One side of a crawler's electronics box is closed by a cover that also carries and cools a power converter and a modem. Datum: middle of the opening, on the joint face; x rearward, y up.

- Opening: 130 × 60 mm, 14 mm corners. The O-ring groove is in the box, its middle 2.25 mm outside the opening.
- Box: from x −77 to 75, with a ledge at y 38 above and a plate at y −38 below. The ledge stands out 6 mm.
- Box threads: M4 at x −71 and 69, y ±32.
- Converter: M3 feet at x −45.9 and 4.9, y ±24.15; about 30 W of heat.
- Modem: M3 feet at x 32, y ±18.
- Earth lead: M4 at x −58, y 0, on bare metal.
- Inside, the units need all the room beyond 4 mm from the joint.
- 5 bar outside. 60 a year.

Heat and pressure both ask for a thick, plain plate, so I mill it from 6061: pad and threads first, then the outside.

The plate is 6 mm, flush with the ledge. Inside the opening a pad adds 4 mm. The converter bolts flat onto it, and its heat crosses 10 mm of metal to the water.

The pad also stiffens the span. For a 130 × 60 mm plate, supported at its edge, the stress is 0.63 × 0.5 × (60/10)² = 11 MPa. The pad is 0.15 mm smaller than the opening all round and so locates the cover. The cover can then sit 0.15 mm low, and with its lower edge at y −38 it would foul the plate below by as much. That edge therefore stops 0.2 mm short, at y −37.8, which leaves at least 0.05 mm. The joint face stays flat for the O-ring.

All threads are blind. The M3 holes stop about 2 mm short of the outside and the M4 earth hole 1.5 mm, so no screw can leak.

At the corners the plate is notched 3.5 mm deep. The M4 heads then stand only 0.5 mm proud, and dirt can be washed out from the open sides.

CAD program (FreeCAD, mm):

```python
"""Converter cover."""

import math

import FreeCAD as App
import Part
from FreeCAD import Vector

PITCH = {2: 0.4, 2.5: 0.45, 3: 0.5, 4: 0.7, 5: 0.8, 6: 1, 8: 1.25, 10: 1.5, 12: 1.75}
CLEARANCE = {2: 2.4, 2.5: 2.9, 3: 3.4, 4: 4.5, 5: 5.5, 6: 6.6, 8: 9}
BASE_Z = (-40, -23)
BOX_Y = (92, 244)
BOX_SHOULDER = 53
BOX_COVER_T = 6
BOX_PAD = 4
BOX_ROOM, BOX_ROOM_R = (104, -15, 234, 45), 14
BOX_SCREWS = [(y, z) for y in (98, 238) for z in (-17, 47)]
COVER_NOTCH = 3.5
BRICK_HOLES = [(x - 20.5, y) for x in (-25.4, 25.4) for y in (-24.15, 24.15)]  # the half-brick standard's 50.8 x 48.3
MODEM_HOLES = [(32, -18), (32, 18)]
COVER_BOND = (-58, 0)
Z = Vector(0, 0, 1)


def block(u0, v0, u1, v1, r, a, b, grow=0):
    """A block between two corners, from z = a to b, its upright edges rounded by r and grown all round."""
    u0, u1, v0, v1 = min(u0, u1) - grow, max(u0, u1) + grow, min(v0, v1) - grow, max(v0, v1) + grow
    box = Part.makeBox(u1 - u0, v1 - v0, b - a, Vector(u0, v0, a))
    upright = [e for e in box.Edges if abs(e.Vertexes[0].Z - e.Vertexes[1].Z) > 0.1]
    return box.makeFillet(r + grow, upright)


def point_of(d):
    return d / 2 * math.tan(math.radians(20))


def tapped(part, points, way, d, depth):
    """A blind thread; the tap drill goes two pitches deeper."""
    pitch = PITCH[d]
    core, end = round(d - pitch + 0.01, 1), depth + 2 * pitch
    for p in points:
        thread = Part.makeCylinder(d / 2, depth, p, way)
        drill = Part.makeCylinder(core / 2, end, p, way)
        tip = Part.makeCone(core / 2, 0, point_of(core), p + way * end, way)
        part = part.cut(thread.fuse([drill, tip]).removeSplitter())
    return part


def screw_holes(part, points, way, d, length):
    """Clearance holes."""
    for p in points:
        part = part.cut(Part.makeCylinder(CLEARANCE[d] / 2, length, p, way))
    return part


def box_middle():
    y0, z0, y1, z1 = BOX_ROOM
    return (y0 + y1) / 2, (z0 + z1) / 2


def cover_features(holes):
    """A side cover about the middle of the box's opening, z inward from the joint."""
    (y, z), floor = box_middle(), BASE_Z[1]
    plate = block(BOX_Y[0] - y, floor + 0.2 - z, BOX_Y[1] - y, BOX_SHOULDER - 0.2 - z, 2, -BOX_COVER_T, 0)  # clears the plate below and the ledge above, whichever way the pad's play lets it sit
    plate = plate.makeChamfer(1.5, [e for e in plate.Edges if abs(e.CenterOfMass.z + BOX_COVER_T) < 0.01])
    y0, z0, y1, z1 = BOX_ROOM
    pad = block(y0 - y, z0 - z, y1 - y, z1 - z, BOX_ROOM_R, 0, BOX_PAD, grow=-0.15)
    cover = plate.fuse(pad).removeSplitter()
    for a, b in [(a - y, b - z) for a, b in BOX_SCREWS]:
        u, v = math.copysign(1, a), math.copysign(1, b)
        cover = cover.cut(block(a - 4.5 * u, b - 4.5 * v, a + 15 * u, b + 15 * v, 4.5, -BOX_COVER_T, COVER_NOTCH - BOX_COVER_T))
        cover = screw_holes(cover, [Vector(a, b, -BOX_COVER_T)], Z, 4, BOX_COVER_T)
    return tapped(cover, [Vector(a, b, BOX_PAD) for a, b in holes], -Z, 3, 6.5)


p = cover_features(BRICK_HOLES + MODEM_HOLES)
p = tapped(p, [Vector(*COVER_BOND, BOX_PAD)], -Z, 4, 6.5)

result = p.removeSplitter()
Part.show(result)
```
